This is the middle barrel of a 60 mm square servo motor, 51 mm long between a front housing and a rear cap; 30,000 are needed a year. From its front end (x across, y up), it takes a spigot of 55.96 mm, 3.5 mm long, with an O-ring; a steel core of 55 ± 0.04 mm, inserted from the front to lie from 12.2 to 40.2 mm and reacting 2.5 N m up to 100 °C; and a bearing carrier's 53.06 mm rim in the last 4 mm, held by M2.5 screws at (±14.2, -24.8) and a 2 mm dowel at (10.6, -26.2). M3 screws enter both ends at (±26.5, ±16). M5 screws with 8.5 mm heads must pass outside at (±24.7, ±24.7). On top, 41 mm back, sits a power connector with M2.5 screws 13.5 mm to each side and at (-6, 14) and (6, -14) along and across; its 8.0 x 18.6 mm skirt is centred 2.9 mm further back.

The M5 heads need a free path over the whole length, so the section is constant, and an extrusion in 6063-T6 gives it without draft. Each corner is relieved with a 5.5 mm radius, which leaves about 1.2 mm round a head and 2.0 mm of wall over the core.

The profile is sawn, then bored in one chucking so that both bearings' housings line up: 56 mm for the spigot, 54.92 for the core, 53 for the rear rim. The step from 54.92 to 53 is a 0.96 mm shoulder on which the core stops. The core is shrunk in, 0.08 mm tight as drawn. At 100 °C about 0.05 of that goes, so a reamed hole in the underside, at the seat's mouth, takes a 2 mm dowel that guides the core in and keys it; at 2.5 N m it sees 91 N.

The M3 threads are 7 mm deep in the four shoulders beside the bore. The power window is 8.2 x 18.8 mm, 0.1 mm clear of the skirt all round.

CAD program (CadQuery, mm):

```python
"""Stator housing."""

import cadquery as cq

BODY, FLAT, RELIEF_R, EDGE_R = 59.6, 38.4, 5.5, 1
SEAM_AT, BACK_AT = 23, 74
TIE_X, TIE_Y = 26.5, 16
TIES = [(i * TIE_X, j * TIE_Y) for i in (-1, 1) for j in (-1, 1)]
LEAD_IN = 0.3
PITCH = {2: 0.4, 2.5: 0.45, 3: 0.5}
SHEET, SHEETS = 0.35, 80
STACK_L = SHEET * SHEETS  # the core is stacked to this height within 0.2, with as many sheets as that takes, and bonded under a press
STACK_END_AT = 63.2
STACK_AT = STACK_END_AT - STACK_L
PIN_HOLE = 1.98
KEY_AT = STACK_AT + 1.3
KEY_L = 3
SPIGOT_L = 3.5
SPIGOT_SEAT = 56
STATOR_SEAT = 54.92
REAR_SEAT = 53
REAR_SCREWS, REAR_TAP = [(i * 14.2, -24.8) for i in (-1, 1)], 6
REAR_DOWEL = (10.6, -26.2)
REAR_DOWEL_DEPTH = 5
TIE_TAP = 7
EAR_Y = 13.5
POWER_PORT_AT = 64
POWER_PORT_X, POWER_PORT = 2.9, (8.2, 18.8, 3)  # length, width and corner of the window behind the core
POWER_PLUG_SCREWS, PLUG_TAP = [(-6, 14), (6, -14)], 4.1
POWER_PORT_TAP = 4.1


def turned(outline):
    """The solid of a turned outline (diameter, z)."""
    return cq.Workplane("XZ").polyline([(d / 2, z) for d, z in outline]).close().revolve(360, (0, 0, 0), (0, 1, 0))


def bore(outline):
    """The room inside a turned outline."""
    return turned([(0, outline[0][1]), *outline, (0, outline[-1][1])])


def drill_depth(thread, depth):
    return depth + 1.5 * PITCH[thread] + 0.1


def tapped(plane, points, thread, depth):
    """Blind tapped holes from the plane down, with their tap drill and the drill's point."""
    core, end = thread - PITCH[thread], drill_depth(thread, depth)
    hole = turned([(0, 0), (thread, 0), (thread, -depth), (core, -depth), (core, -end), (0, -end - 0.18 * core)]).val()
    return cq.Workplane(plane).pushPoints(points).eachpoint(lambda loc: hole.moved(loc), True)


def top(z, y):
    """The plane of a receptacle's seat on a coaxial piece."""
    return cq.Plane(origin=(0, y, z), xDir=(0, 0, 1), normal=(0, 1, 0))


TUBE_L = BACK_AT - SEAM_AT
TUBE_STEPS = [(SPIGOT_SEAT + 0.8, 0), (SPIGOT_SEAT, 0.8), (SPIGOT_SEAT, SPIGOT_L + 0.5), (STATOR_SEAT + 0.5, SPIGOT_L + 1), (STATOR_SEAT + 0.5, STACK_AT - SEAM_AT - 1),
              (STATOR_SEAT, STACK_AT - SEAM_AT), (STATOR_SEAT, STACK_END_AT - SEAM_AT), (REAR_SEAT, STACK_END_AT - SEAM_AT)]
TUBE_MOUTH = [(REAR_SEAT, TUBE_L - LEAD_IN), (REAR_SEAT + 2 * LEAD_IN, TUBE_L)]
PORT_DEPTH = 5.6

front = cq.Plane(origin=(0, 0, 0), xDir=(1, 0, 0), normal=(0, 0, -1))
back = cq.Plane(origin=(0, 0, TUBE_L), xDir=(1, 0, 0), normal=(0, 0, 1))
seat = top(POWER_PORT_AT - SEAM_AT, BODY / 2)

# The square section with its corners relieved for the mounting screws
part = (
    cq.Workplane("XY")
    .rect(BODY, FLAT)
    .extrude(TUBE_L)
    .union(cq.Workplane("XY").rect(FLAT, BODY).extrude(TUBE_L))
    .edges("|Z and (not (>X or <X or >Y or <Y))")
    .fillet(RELIEF_R)
    .edges("|Z and (>X or <X or >Y or <Y)")
    .fillet(EDGE_R)
)
part = part.cut(bore(TUBE_STEPS + TUBE_MOUTH))

for plane in (back, front):
    part = part.cut(tapped(plane, TIES, 3, TIE_TAP))

part = part.cut(tapped(back, REAR_SCREWS, 2.5, REAR_TAP))
dowel = cq.Workplane(back).pushPoints([REAR_DOWEL]).circle(PIN_HOLE / 2).extrude(-(REAR_DOWEL_DEPTH + 0.5))
part = part.cut(dowel)

key = cq.Workplane(top(KEY_AT - SEAM_AT, -BODY / 2)).circle(PIN_HOLE / 2).extrude(KEY_L)
part = part.cut(key)

length, width, corner = POWER_PORT
port = (
    cq.Workplane(seat)
    .center(POWER_PORT_X, 0)
    .rect(length, width)
    .extrude(-PORT_DEPTH)
    .edges("|Y")
    .fillet(corner)
)
part = part.cut(port)
part = part.cut(tapped(seat, [(0, -EAR_Y), (0, EAR_Y)], 2.5, POWER_PORT_TAP))
part = part.cut(tapped(seat, POWER_PLUG_SCREWS, 2.5, PLUG_TAP))

result = part
```
